A probe head needs a frame to bolt it to the prober's card holder. Take x and y in mm from the middle of the emitter pins; the frame's front face is the seat.

- Holder rails, against the seat: M4 screws at x ±35, y 16.5 and −27.5; 3 mm m6 pins at (±35, 0).
- Laminate base, 56x56, centred at y −5.5 on the same face: M2 screws enter 3.6 at x 0, ±23.5, y 16.5, −27.5; two 2.02x8 dowels, held in the frame at (±23.5, −18), stand 4 proud.
- A live copper flange, 44x17, passes through the centre; keep 1.5 clear of it. A 31x17 signal board at y −15.5 is drawn out backwards.
- Cable lugs cross 7.5 behind the seat and need 3 of air.

Landing pushes the base backwards with 120 N, acting about 18 either side of centre. Chips are at up to 125 °C. Keep it below 50 g; we build 200 a year.

At under 50 g steel is out: this frame would weigh about 91 g in it, against 31 g in aluminium. I mill it from 6061-T6, 80 x 56 x 4 mm, and anodise it. Four millimetres leaves 3.5 mm for the lugs.

The centre window is 48 x 21 mm, 2 mm clear of the live flange. A second one, 33 x 22 mm, opens into it and lets the board out with 1 mm to spare at its sides.

Between the windows and the edges, bars of 12 and 8.5 mm remain. Taking that section over the whole 70 mm between the M4 screws, I = 20.5 x 4³/12 = 109 mm⁴, and 120 N bends the frame by about 0.08 mm. The laminate base shares the load, so it will be less.

One holder pin fits a 3.02 mm hole, the other a slot with 1 mm of run, so the frame can grow when hot and still be located. The base's screws thread straight into the frame.

CAD program (OpenSCAD, mm):

```openscad
// Stiffener. z = 0 is its back; the seat is the upper face, at z = FRAME_T.

$fn = 96;

eps = 0.01;

M2 = 2;
MOUTH = 0.15;
PRESS_D = 2;
SLOT_RUN = 1;  // of the slot that lets the stiffener grow when hot
BASE_D = 56;
BASE_Y = -5.5;
BASE_CORNER = 2;
BASE_SCREW_X = 23.5;
BASE_SCREW_Y = 22;
BASE_ROWS = [BASE_Y + BASE_SCREW_Y, BASE_Y - BASE_SCREW_Y];
BASE_SCREWS = [for (y = BASE_ROWS) for (x = spaced(3, BASE_SCREW_X)) [x, y]];
FRAME_DOWELS = pair(BASE_SCREW_X, -18);
FLANGE_W = 44;
FLANGE_D = 17;
FRAME_W = 80;
FRAME_T = 4;
FRAME_R = 3.5;
FRAME_GAP = 2;
FRAME_WINDOW = [FLANGE_W + 2 * FRAME_GAP, FLANGE_D + 2 * FRAME_GAP];
PLUG_WINDOW = [33, 22];  // passes the signal board and the tester's plug
PLUG_Y = -14;
MOUNT_X = 35;  // the card holder's M4 screws; a hole and a slot for its 3 m6 pins
MOUNT_D = 4.5;
LOCATOR_D = 3.02;
MOUNTS = [for (y = BASE_ROWS) each pair(MOUNT_X, y)];
LOCATORS = pair(MOUNT_X, 0);

function pair(x, y) = [[-x, y], [x, y]];

function spaced(count, pitch) = [for (n = [0 : count - 1]) (n - (count - 1) / 2) * pitch];

// A rectangle with chamfered corners.
module octagon(width, depth, corner, y = 0) {
    translate([0, y])
        hull() {
            square([width - 2 * corner, depth], center = true);
            square([width, depth - 2 * corner], center = true);
        }
}

module rounded(size, r, y = 0) {
    translate([0, y])
        offset(r = r)
            square([size[0] - 2 * r, size[1] - 2 * r], center = true);
}

module slot(place, width, run = SLOT_RUN) {
    translate(place)
        hull()
            for (x = [-run / 2, run / 2])
                translate([x, 0])
                    circle(d = width);
}

// Holes with a chamfered upper mouth, one at each place.
module holes(places, d, thickness, mouth = MOUTH) {
    for (place = places)
        translate(place) {
            translate([0, 0, -eps])
                cylinder(h = thickness + 2 * eps, d = d);
            translate([0, 0, thickness - mouth])
                cylinder(h = mouth + eps, d1 = d, d2 = d + 2 * (mouth + eps));
        }
}

module frame_outline() {
    octagon(FRAME_W, BASE_D, BASE_CORNER, BASE_Y);
}

// The plate, with its upper and lower rims chamfered.
module plate() {
    hull() {
        translate([0, 0, MOUTH])
            linear_extrude(FRAME_T - 2 * MOUTH)
                frame_outline();
        linear_extrude(FRAME_T)
            offset(delta = -MOUTH)
                frame_outline();
    }
}

module frame() {
    difference() {
        plate();
        translate([0, 0, -eps])
            linear_extrude(FRAME_T + 2 * eps) {
                rounded(FRAME_WINDOW, FRAME_R);
                rounded(PLUG_WINDOW, FRAME_R, PLUG_Y);
                slot(LOCATORS[1], LOCATOR_D);
            }
        holes(BASE_SCREWS, M2, FRAME_T);
        holes(FRAME_DOWELS, PRESS_D, FRAME_T);
        holes(MOUNTS, MOUNT_D, FRAME_T);
        holes([LOCATORS[0]], LOCATOR_D, FRAME_T);
    }
}

frame();
```
